People work beside this robot wrist, so the cover over its electronics must be smooth, light and splash-proof. Heights are along the joint's axis from its side port's centre line. The Ø64 mm barrel ends in a plane tilted 8° through z = 32.5, which rises toward the side port, at 0°. The recess inside it is 3 mm deep and widens from 30.5 mm radius at its floor to 30.65 mm at the rim, and the seal on the rim is 1.4 mm thick when closed. Three M3 posts, hexagons 5 mm across flats, end at z = 45.15 on a 25 mm radius at 60, 180 and 300°; their button-head screws have 5.8 mm washers and are tightened to 0.4 Nm. Inside, a Ø12 solenoid at 22 mm radius and 120° reaches z = 44.75, and its Ø2 plunger 48.75. A knock from the side must not fall on the screws alone. Yearly need: 9,000.

Nine thousand a year and a closed, rounded shape suit injection moulding, and PC-ABS takes knocks. The top is 2.2 mm thick and crowned to z = 52, which leaves about 0.6 mm over the plunger. A 7 mm radius rounds the edge.

A lip reaches 2.5 mm below the rim into the barrel's recess with about 0.2 mm of play. It centres the seal and passes a side knock into the barrel, so the screws don't take it alone.

The screws sit in wells 6.2 mm wide, on floors 1.8 mm thick that rest on the posts. The posts thus set the seal's gap, as long as the screws don't crush the floors. At 0.4 Nm they would: each pulls with about 0.4 / (0.2 × 0.003) = 670 N, and the 12.6 mm² of post round the 3.4 mm hole presses on the floor with 53 MPa, about where PC-ABS yields. Whoever sets the assembly torques is therefore asked for 0.15 Nm on these screws instead, which gives 250 N and 20 MPa and still closes the foam seal. The wells are open to the side as well as the top, so they draw upward with the outer mould half and need no slides. A bead 3 mm high runs round the rim and overhangs the seal's edge.

The model, in CadQuery:

```python
"""Small cap."""

import math
import cadquery as cq

DRAFT = 1.5
CLEARANCE = {3: 3.4}
SEAL_W = 3
PLATE_LIP = 1
DECK_LIP = 1.5
PRELOAD_H = 1.2
COLUMN_ANGLES = (60, 180, 300)
CAP_WALL, CAP_BEAD, CAP_BEAD_H, CAP_WELL_D, CAP_FLOOR = 2.2, 1.1, 3, 6.2, 1.8  # tighten the screws to 0.15 N m; 0.4 would crush the floors
GASKET_FITTED = 1.4
CAP_LIP_IN = 1.5
CAP_LIP_H = 2.5
CAP_LIP_PLAY = 0.15

# Heights are measured along the axis from the side port's centre line.
radius = 32  # barrel
out = 40.35  # down to the housing's output face
rim = 32.5  # up to the middle of the slanted rim
slant = 8
top = 52  # up to the top of the cap
crown = 7  # between the cap's flank and its top
roller_w = 9
brim_t = 2
screw = 2.5
stator_l = 21
bearing_w = 5
post_l = 32  # between deck and cap

column_r = radius - 7
gear_face = -out + SEAL_W + screw + 1
web = gear_face + roller_w + brim_t
front_bearing = web + PLATE_LIP
stator_low = front_bearing + bearing_w + 0.5
stator_top = stator_low + stator_l
rear_bearing = stator_top + 0.8
deck = rear_bearing + bearing_w + PRELOAD_H + DECK_LIP
post_top = deck + post_l


def rounded(back, corner, on, size):
    """A rounded corner of an outline, as the start, middle and end of its arc."""
    here = cq.Vector(*corner)
    back, on = ((cq.Vector(*p) - here).normalized() for p in (back, on))
    half = back.getAngle(on) / 2
    leg = size / math.tan(half)
    inward = (back + on).normalized()
    points = here + back * leg, here + inward * (size / math.sin(half) - size), here + on * leg
    return [(p.x, p.y) for p in points]


def rim_plane(lift=0):
    a = math.radians(slant)
    return cq.Plane(origin=(0, 0, rim + lift / math.cos(a)), xDir=(math.cos(a), 0, math.sin(a)), normal=(-math.sin(a), 0, math.cos(a)))


def above_rim(lift):
    """All the room above the slanted rim, from a lift upwards."""
    return cq.Workplane(rim_plane(lift)).box(4 * radius, 4 * radius, 4 * radius, centered=(True, True, False))


def rim_plug(rows):
    """A body that is round about the axis and lies along the slanted rim; each row is a lift above the rim and a depth under the barrel's skin."""
    stretch = 1 / math.cos(math.radians(slant))
    wires = [cq.Workplane(rim_plane(lift)).ellipse((radius - inset) * stretch, radius - inset).val() for lift, inset in rows]
    return cq.Workplane(obj=cq.Solid.makeLoft(wires, True))


def cap_body(wall, side, low):
    foot = (side, low)
    shoulder = (radius - 1.3 - wall, top - 0.6 - wall)
    brow = (radius / 3, top - wall)
    peak = (0, top - wall)
    flank_arc = rounded(foot, shoulder, brow, crown - wall)
    top_arc = rounded(shoulder, brow, peak, 150)
    return (
        cq.Workplane("XZ")
        .moveTo(0, low)
        .lineTo(*foot)
        .lineTo(*flank_arc[0])
        .threePointArc(flank_arc[1], flank_arc[2])
        .lineTo(*top_arc[0])
        .threePointArc(top_arc[1], top_arc[2])
        .lineTo(*peak)
        .close()
        .revolve(360, (0, 0), (0, 1))
    )


def wells(z, width):
    """Three drafted slots over the columns, open to the side."""
    return (
        cq.Workplane("XY", origin=(0, 0, z))
        .polarArray(column_r + 4, COLUMN_ANGLES[0], 360, len(COLUMN_ANGLES))
        .slot2D(8 + width, width)
        .extrude(top - post_top, taper=-DRAFT)
    )


def cap_skin():
    """The crowned cap with the bead along its rim and three screw wells, open to the side. Its lip carries the gasket, and passes a push from the side into the housing."""
    bead = (
        cq.Workplane(obj=cq.Solid.makeCone(radius + CAP_BEAD + 0.4, radius + CAP_BEAD - 0.5, top + 5))
        .cut(above_rim(GASKET_FITTED + CAP_BEAD_H))
        .faces(">Z")
        .edges()
        .fillet(1.2)
    )
    return (
        cap_body(0, radius + 1, 0)
        .union(bead)
        .intersect(above_rim(GASKET_FITTED))
        .union(rim_plug([(-CAP_LIP_H, CAP_LIP_IN + CAP_LIP_PLAY + 0.3), (0.6 - CAP_LIP_H, CAP_LIP_IN + CAP_LIP_PLAY), (GASKET_FITTED + 0.5, CAP_LIP_IN)]))
        .cut(wells(post_top + CAP_FLOOR, CAP_WELL_D))
    )


def cap_hollow():
    """The room under the cap, less the wells' bosses, with their screw holes."""
    boss = CAP_WELL_D + 2.8
    holes = (
        cq.Workplane("XY", origin=(0, 0, post_top))
        .polarArray(column_r, COLUMN_ANGLES[0], 360, len(COLUMN_ANGLES))
        .circle(CLEARANCE[3] / 2)
        .extrude(CAP_FLOOR)
    )
    return (
        cap_body(CAP_WALL, radius - CAP_LIP_IN - 1.2, rim - radius * math.tan(math.radians(slant)) - CAP_LIP_H - 0.5)
        .cut(wells(post_top, boss))
        .union(holes)
    )


result = cap_skin().cut(cap_hollow())
```
